- Middle reduction in a toy car's gearbox; turns loose on the output shaft.
- Datum: the housing's thrust face, 7.2 mm across, on the shaft's axis; z away from it.
- Shaft: acetal, 5.26 mm at z 0.1, growing evenly to 5.40 mm at z 6.7. A gear fixed on it has its face at z 6.8.
- Driven by a 10-tooth pinion, module 0.5, shift +0.55, root and tip radii 2.0 and 3.2 mm, teeth up to z 2.4.
- Drives a 28-tooth wheel, no shift, root and tip radii 6.3 and 7.58 mm, z 4.3 to 6.3.
- Both turn on one axis, 11.25 mm from the shaft's. Shifts in each pair cancel.
- Housing wall: 10 mm from the shaft's axis; a boss in one corner comes to 9.5 mm.
- Torque up to 41 mN m; 1,100 rpm while the shaft turns at 240 the same way. Grease only.
- Yearly need: 20,000.

The centre distance settles the teeth. At module 0.5, 11.25 mm means 45 teeth in each pair, so the wheel has 35 and the pinion 17. The wheel takes a shift of -0.55 to match its small driver. Tips clear roots by 0.15 mm in both meshes.

One acetal moulding carries both gears, so no joint has to pass the torque. The wheel is 2 mm thick and lies wholly within its driver's teeth. The pinion runs on to a total height of 6.6 mm, so its end also serves as the thrust face, with 0.2 mm of play in all.

The bore follows the shaft's taper with 0.12 mm of clearance, from 5.38 to 5.52 mm. At the wide end 0.77 mm is left under the pinion's roots. At stall a pinion tooth takes 41 / 4.25 = 9.6 N, so the roots are rounded at 0.2 mm to spread the stress.

The model, in CadQuery:

```python
"""Second gear. It stands on z = 0, the wheel's underside, 0.1 mm above the housing's thrust face.
SECOND_Z, OUTPUT_Z and journal_radius count z from the housing's joint, 1.3 mm above that face."""

import math
import cadquery as cq

RUNNING_DRAFT = 0.6
MODULE, PRESSURE_ANGLE, BACKLASH = 0.5, 20, 0.1
SECOND_WHEEL = (35, -0.55, 1.25, 1.15)
SECOND_PINION = (17, 0, 1.1, 1.45)
ROOT_R = 0.4 * MODULE  # rounds the roots of the wheel and the pinion
SECOND_Z = -1.2
OUTPUT_Z = 5.5
FACE_W, OUTPUT_FACE_W, END_PLAY = 2, 2.2, 0.1
SHAFT_D = 5.4
SHAFT_PLAY = 0.12
RUNNING_SLOPE = math.tan(math.radians(RUNNING_DRAFT))


def polar(radius, degrees):
    return radius * math.cos(math.radians(degrees)), radius * math.sin(math.radians(degrees))


def tooth_half_angle(gear, radius):
    """Half of an involute tooth's thickness at that radius, in radians."""
    teeth, shift, *_ = gear
    pitch, pressure = MODULE * teeth / 2, math.radians(PRESSURE_ANGLE)
    there = math.acos(min(1, pitch * math.cos(pressure) / radius))
    thickness = MODULE * (math.pi / 2 + 2 * shift * math.tan(pressure)) - BACKLASH / 2
    return thickness / 2 / pitch + math.tan(pressure) - pressure - math.tan(there) + there


def spur_gear(gear, height, root_radius):
    """Spur teeth, one of them on +x."""
    teeth, shift, addendum, dedendum = gear
    root, tip = MODULE * (teeth / 2 + shift - dedendum), MODULE * (teeth / 2 + shift + addendum)
    start = MODULE * teeth / 2 * math.cos(math.radians(PRESSURE_ANGLE))
    middle, step = (2 * start + tip) / 3, 360 / teeth

    def at(r, k, side):
        return polar(r, k * step + side * math.degrees(tooth_half_angle(gear, r)))

    outline = cq.Workplane("XY").moveTo(*at(start, 0, -1))
    for k in range(teeth):
        outline = (
            outline.threePointArc(at(middle, k, -1), at(tip, k, -1))
            .lineTo(*at(tip, k, 1))
            .threePointArc(at(middle, k, 1), at(start, k, 1))
            .lineTo(*at(root, k, 1))
            .lineTo(*at(root, k + 1, -1))
            .lineTo(*at(start, k + 1, -1))
        )
    return (
        outline.close()
        .extrude(height)
        .edges("|Z")
        .filter(lambda e: math.hypot(e.Center().x, e.Center().y) < root + 0.01)
        .fillet(root_radius)
    )


def compound_gear(wheel, pinion, height, low_bore, high_bore):
    bore = (
        cq.Workplane("XZ")
        .polyline([(0, 0), (low_bore / 2, 0), (high_bore / 2, height), (0, height)])
        .close()
        .revolve(360, (0, 0), (0, 1))
    )
    return (
        spur_gear(wheel, FACE_W, ROOT_R)
        .union(spur_gear(pinion, height, ROOT_R))
        .cut(bore)
        .edges("%CIRCLE")
        .filter(lambda e: e.IsClosed())
        .chamfer(0.15)
    )


def journal_radius(z):
    """The shaft tapers away from the gear fixed on it, for draft, and this part's bore follows it."""
    return SHAFT_D / 2 - max(OUTPUT_Z - z, z - OUTPUT_Z - OUTPUT_FACE_W, 0) * RUNNING_SLOPE


top = OUTPUT_Z - END_PLAY

result = compound_gear(SECOND_WHEEL, SECOND_PINION, top - SECOND_Z, *[2 * journal_radius(z) + SHAFT_PLAY for z in (SECOND_Z, top)])
```
